- Carries a grinder tailstock's sliding centre above the table; 300 a year.
- Datum: sole z 0, clamping bolt x 0, y 0. Work at +x, wheel at -y.
- Centre: Ø20.63 shank, axis y -76, z 139.7; point at x 61, shake 0.04 mm at most.
- Spring housing squeezes a Ø27 spigot, x -44 to -32.
- Felt ring: Ø26 x 3, from x 28.
- M8 lock screw: x 0, from +y, starting 23 from the centre's axis.
- Oil cup: x 0, on top, 1/4 in drive shank (Ø6.41).
- M12 bolt, shifting 0.5 sideways; 27 mm washer at z 32.
- M10 thumb screw: from +y at z 14, thread y 35 to 56.
- Two keys: 14 wide, 3 deep, x ±35, M4 screws.
- Point load 200 N down, 100 N along y; bolt 8 kN.
- Under 4 kg; at most 20 mm beyond the centre's axis toward the wheel.

The axis lies 76 mm in front of the bolt, so an arm has to lean out from the foot. Sand-cast iron gives that shape at 300 a year.

- **Arm:** a channel open to the rear, with walls of about 10 mm, thicker toward the foot. Filled in, it would weigh about 1.7 kg more.
- **Bore:** honed to 20.64 from x -24 to 28. Behind that it is relieved to 21, through the spigot and 8 mm past its root, so the housing's clamp can't pinch the centre. With 0.01 of play the point shakes 0.023 mm.
- **Wheel's side:** cut flat 15.5 from the axis.
- **Foot:** 117 long, with a rib 26 wide for bolt and thumb screw. The bolt's hole is 13.5, which allows 0.75 of shift each way.
- **Casting:** parted across the barrel, which tapers from 37.5 to 33.5 at its ends. A core forms the channel.
- **Machining:** the sole is ground first, and the bore is set from it.

CAD program (FreeCAD, mm):

```python
"""Body. Origin on the sole, at the T-bolt."""

import math

import FreeCAD as App
import Part
from FreeCAD import Vector

CENTRE_HEIGHT = 139.7
OFFSET = 76  # from the table's slot to the centre, toward the wheel
BORE = 20.64
BREAK = 0.5  # chamfer of turned edges
FOOT_L, FOOT_T, FOOT_CORNER, FOOT_EDGE = 117, 15.5, 10, 2.5
FOOT_DRAFT = 1  # of its top, from the middle to both ends
FOOT_FRONT, FRONT_BOW = -55, 6
FOOT_BACK, BACK_BOW = 57, 10
RIB_W, RIB_H, RIB_FILLET, RIB_EDGE = 26, 32.5, 6, 3
BOLT_HOLE, SEAT_D, SEAT_Z = 13.5, 28, 32
GROOVE_L, GROOVE_W, GROOVE_DEPTH = 106, 14, 3  # for the keys of a T-slot 14, DIN 650
NECK_ROOM = 22  # in the key groove, for the T-bolt's neck
THUMB_Z = 14
THUMB_THREAD, THUMB_PITCH, THUMB_TAPPED = 10, 1.5, 26
ARM = [  # z, half width, y of the web's face, y of the flanges' crest, wall, length of the crest's round
    (8, 57, -53.5, 43, 17, 18),
    (16, 55, -56.5, 32, 13.5, 15),
    (25, 53, -60, 19, 11, 11),
    (37, 50, -64, 1.5, 10, 8),
    (52, 46, -69, -15, 10, 7),
    (72, 40.5, -75.5, -30, 10, 6),
    (94, 35, -82, -43.5, 10, 6),
    (115, 31, -88, -54.5, 10, 6),
    (136, 28, -92, -62, 10, 6),
]
ARM_CORNER, ARM_FILLET, FOOT_BLEND, BARREL_BLEND = 8, 8, 6, 3
BARREL_D, BARREL_END_D, BARREL_REAR, BARREL_NOSE = 37.5, 33.5, -32, 35.5
NOSE_FACE_D, NOSE_CHAMFER = 27, 3.5
FLAT = 15.5  # from the axis to the face that clears the wheel
SPIGOT_D, SPIGOT_L, SPIGOT_PLAY = 27, 12, 0.03
CLEAR_D, CLEAR_L = 21, 20  # the bore is relieved in the nose, and past the spigot's root, so that the clamp can't pinch the centre
WIPER_D = 26
WIPER_T = 3
WIPER_X = 28
BOSS_D, BOSS_FILLET, BOSS_FACE = 14, 7, 23
OIL_SEAT, OIL_SEAT_D = 18, 10
OIL_SHANK, OIL_DEPTH, OIL_WAY = 6.35, 5.5, 3  # for a 1/4 in drive oil cup
SCREW_D = 4
LOCK_THREAD = 8
KEY_X = 35
KEY_TAPPED = 8.2
CUP_H = 7
BARREL = Vector(0, -OFFSET, CENTRE_HEIGHT)
X, Y, Z = Vector(1, 0, 0), Vector(0, 1, 0), Vector(0, 0, 1)


def arc(start, middle, end):
    return Part.Arc(start, middle, end).toShape()


def joint_edges(shape, *parts):
    """Edges of a fused shape that none of its parts had."""
    old = Part.makeCompound([edge for part in parts for edge in part.Edges])
    joint = []
    for edge in shape.Edges:
        middle = edge.valueAt((edge.FirstParameter + edge.LastParameter) / 2)
        if Part.Vertex(middle).distToShape(old)[0] > 1e-3:
            joint.append(edge)
    return joint


def countersunk_hole(radius, depth, mouth, direction):
    """Cutter for a hole with a broken edge, open above its mouth."""
    hole = Part.makeCylinder(radius, depth, mouth, direction)
    sink = Part.makeCone(radius + BREAK, radius, BREAK, mouth, direction)
    above = Part.makeCylinder(radius + BREAK, depth, mouth - direction * depth, direction)
    return hole.multiFuse([sink, above])


def foot_outline():
    half, front, back = FOOT_L / 2, FOOT_FRONT + FRONT_BOW, FOOT_BACK - BACK_BOW
    return Part.Face(Part.Wire([
        arc(Vector(-half, front, 0), Vector(0, FOOT_FRONT, 0), Vector(half, front, 0)),
        Part.makeLine(Vector(half, front, 0), Vector(half, back, 0)),
        arc(Vector(half, back, 0), Vector(0, FOOT_BACK, 0), Vector(-half, back, 0)),
        Part.makeLine(Vector(-half, back, 0), Vector(-half, front, 0)),
    ]))


def arm_section(z, half, front, crest, wall, tip):
    """The arm's channel at one height: a bowed web and two flanges with round crests."""
    bow = FRONT_BOW * half / (FOOT_L / 2)
    inner, floor = half - wall, front + bow + wall

    def at(x, y):
        return Vector(x, y, z)

    def crest_round(*points):
        curve = Part.BezierCurve()
        curve.setPoles(list(points))
        return curve.toShape()

    # Rounds of the front corners, tangent to the flank and to the bow
    radius = (half**2 + bow**2) / (2 * bow)
    corner_x = half - ARM_CORNER
    drop = math.sqrt((radius - ARM_CORNER)**2 - corner_x**2)
    corner_y = front + radius - drop
    angle = math.atan2(-drop, corner_x)
    mid_x = corner_x + ARM_CORNER * math.cos(angle / 2)
    mid_y = corner_y + ARM_CORNER * math.sin(angle / 2)
    end_x = corner_x + ARM_CORNER * math.cos(angle)
    end_y = corner_y + ARM_CORNER * math.sin(angle)

    # Rounds between web and flanges
    root_x, root_y = inner - ARM_FILLET, floor + ARM_FILLET
    reach = ARM_FILLET * math.sqrt(0.5)

    low, high = crest - tip, crest + tip / 3
    return Part.Wire([
        Part.makeLine(at(half, corner_y), at(half, low)),
        crest_round(at(half, low), at(half, high), at(inner, high), at(inner, low)),
        Part.makeLine(at(inner, low), at(inner, root_y)),
        arc(at(inner, root_y), at(root_x + reach, root_y - reach), at(root_x, floor)),
        Part.makeLine(at(root_x, floor), at(-root_x, floor)),
        arc(at(-root_x, floor), at(-root_x - reach, root_y - reach), at(-inner, root_y)),
        Part.makeLine(at(-inner, root_y), at(-inner, low)),
        crest_round(at(-inner, low), at(-inner, high), at(-half, high), at(-half, low)),
        Part.makeLine(at(-half, low), at(-half, corner_y)),
        arc(at(-half, corner_y), at(-mid_x, mid_y), at(-end_x, end_y)),
        arc(at(-end_x, end_y), at(0, front), at(end_x, end_y)),
        arc(at(end_x, end_y), at(mid_x, mid_y), at(half, corner_y)),
    ])


def barrel_casting():
    """The barrel, fullest at the parting line, with the boss of the lock screw."""
    rear = Vector(BARREL_REAR, -BARREL_END_D / 2, 0)
    nose = Vector(BARREL_NOSE - NOSE_CHAMFER, -BARREL_END_D / 2, 0)
    profile = Part.Wire([
        arc(rear, Vector(0, -BARREL_D / 2, 0), nose),
        Part.makeLine(nose, Vector(BARREL_NOSE, -NOSE_FACE_D / 2, 0)),
        Part.makeLine(Vector(BARREL_NOSE, -NOSE_FACE_D / 2, 0), Vector(BARREL_NOSE, 0, 0)),
        Part.makeLine(Vector(BARREL_NOSE, 0, 0), Vector(BARREL_REAR, 0, 0)),
        Part.makeLine(Vector(BARREL_REAR, 0, 0), rear),
    ])
    turned = Part.Face(profile).revolve(Vector(0, 0, 0), X, 360)
    boss = Part.makeCylinder(BOSS_D / 2, 2 * BOSS_FACE, Vector(0, 0, 0), Y)
    barrel = turned.fuse(boss)
    barrel = barrel.makeFillet(BOSS_FILLET, joint_edges(barrel, turned, boss))
    barrel = barrel.cut(Part.makeBox(BARREL_D, 2 * BOSS_FACE, BARREL_D, Vector(-BARREL_D / 2, BOSS_FACE, -BARREL_D / 2)))
    return barrel.translated(BARREL)


def body_casting():
    """Foot, arm and barrel, without their machined features."""
    # Foot, with the rib that carries T-bolt and thumb screw
    slope = math.tan(math.radians(FOOT_DRAFT))
    low = FOOT_T - FOOT_L * slope
    root = FOOT_T - RIB_W / 2 * slope
    points = [(-FOOT_L, 0), (FOOT_L, 0), (FOOT_L, low), (RIB_W / 2, root), (RIB_W / 2, RIB_H),
              (-RIB_W / 2, RIB_H), (-RIB_W / 2, root), (-FOOT_L, low), (-FOOT_L, 0)]
    profile = Part.makePolygon([Vector(x, -FOOT_L, z) for x, z in points])
    foot = Part.Face(profile).extrude(Vector(0, 2 * FOOT_L, 0))
    foot = foot.makeFillet(RIB_FILLET, [e for e in foot.Edges
                                        if abs(abs(e.CenterOfMass.x) - RIB_W / 2) < 0.01 and e.CenterOfMass.z < FOOT_T])
    foot = foot.makeFillet(RIB_EDGE, [e for e in foot.Edges
                                      if abs(abs(e.CenterOfMass.x) - RIB_W / 2) < 0.01 and e.CenterOfMass.z > RIB_H - 0.01])
    outline = foot_outline().extrude(Vector(0, 0, 2 * RIB_H))
    outline = outline.makeFillet(FOOT_CORNER, [e for e in outline.Edges if abs(e.CenterOfMass.z - RIB_H) < 1])
    foot = foot.common(outline)
    sides = [face for face in foot.Faces if face.BoundBox.ZMin < 1]
    foot = foot.makeFillet(FOOT_EDGE, [e for face in sides for e in face.Edges if e.BoundBox.ZMin > 1])
    # Arm and barrel, each blended into what it stands on
    arm = Part.makeLoft([arm_section(*row) for row in ARM], True, False, False, 8)
    standing = foot.fuse(arm)
    standing = standing.makeFillet(FOOT_BLEND, joint_edges(standing, foot, arm))
    barrel = barrel_casting()
    casting = standing.fuse(barrel)
    return casting.makeFillet(BARREL_BLEND, joint_edges(casting, standing, barrel))


body = body_casting()

# Flat on the wheel's side, spigot and bore
body = body.cut(Part.makeBox(FOOT_L, OFFSET, 2 * CENTRE_HEIGHT, Vector(-FOOT_L / 2, -2 * OFFSET - FLAT, 0)))
rear, mouth, clear = BARREL_REAR - SPIGOT_L, CLEAR_D / 2 + BREAK, CLEAR_D / 2
spigot = Part.makeCylinder((SPIGOT_D - SPIGOT_PLAY) / 2, SPIGOT_L, BARREL + X * rear, X)
spigot = spigot.makeChamfer(BREAK, [e for e in spigot.Edges if e.CenterOfMass.x < rear + BREAK])
body = body.fuse(spigot)
points = [(rear, 0), (BARREL_NOSE, 0), (BARREL_NOSE, mouth), (BARREL_NOSE - BREAK, clear),
          (WIPER_X + WIPER_T, clear), (WIPER_X + WIPER_T, WIPER_D / 2), (WIPER_X, WIPER_D / 2), (WIPER_X, BORE / 2),
          (rear + CLEAR_L, BORE / 2), (rear + CLEAR_L, clear), (rear + BREAK, clear), (rear, mouth), (rear, 0)]
bore = Part.Face(Part.makePolygon([BARREL + Vector(x, y, 0) for x, y in points]))
body = body.cut(bore.revolve(BARREL, X, 360))

# Lock screw and oil cup
body = body.cut(countersunk_hole(LOCK_THREAD / 2, BOSS_FACE, BARREL + Y * BOSS_FACE, -Y))
seat = BARREL + Z * OIL_SEAT
body = body.cut(Part.makeCylinder(OIL_SEAT_D / 2, CUP_H, seat))
body = body.cut(countersunk_hole(OIL_SHANK / 2, OIL_DEPTH, seat, -Z))
body = body.cut(Part.makeCylinder(OIL_WAY / 2, OIL_SEAT, seat, -Z))

# T-bolt hole with its spot face, and the thumb screw's hole into it
body = body.cut(Part.makeCylinder(SEAT_D / 2, RIB_H - SEAT_Z, Vector(0, 0, SEAT_Z)))
body = body.cut(Part.makeCylinder(BOLT_HOLE / 2, SEAT_Z))
thumb = Vector(0, FOOT_BACK, THUMB_Z)
body = body.cut(countersunk_hole(THUMB_THREAD / 2, THUMB_TAPPED, thumb, -Y))
body = body.cut(Part.makeCylinder((THUMB_THREAD - THUMB_PITCH) / 2, FOOT_BACK, thumb, -Y))

# Key groove and key screws
end, side = (GROOVE_L - GROOVE_W) / 2, GROOVE_W / 2
slot = Part.Face(Part.Wire([
    Part.makeLine(Vector(-end, -side, 0), Vector(end, -side, 0)),
    arc(Vector(end, -side, 0), Vector(GROOVE_L / 2, 0, 0), Vector(end, side, 0)),
    Part.makeLine(Vector(end, side, 0), Vector(-end, side, 0)),
    arc(Vector(-end, side, 0), Vector(-GROOVE_L / 2, 0, 0), Vector(-end, -side, 0)),
]))
groove = slot.extrude(Vector(0, 0, GROOVE_DEPTH))
groove = groove.fuse(Part.makeCylinder(NECK_ROOM / 2, GROOVE_DEPTH)).removeSplitter()
body = body.cut(groove)
for x in (-KEY_X, KEY_X):
    body = body.cut(Part.makeCylinder(SCREW_D / 2, KEY_TAPPED, Vector(x, 0, GROOVE_DEPTH)))

result = body
Part.show(result)
```
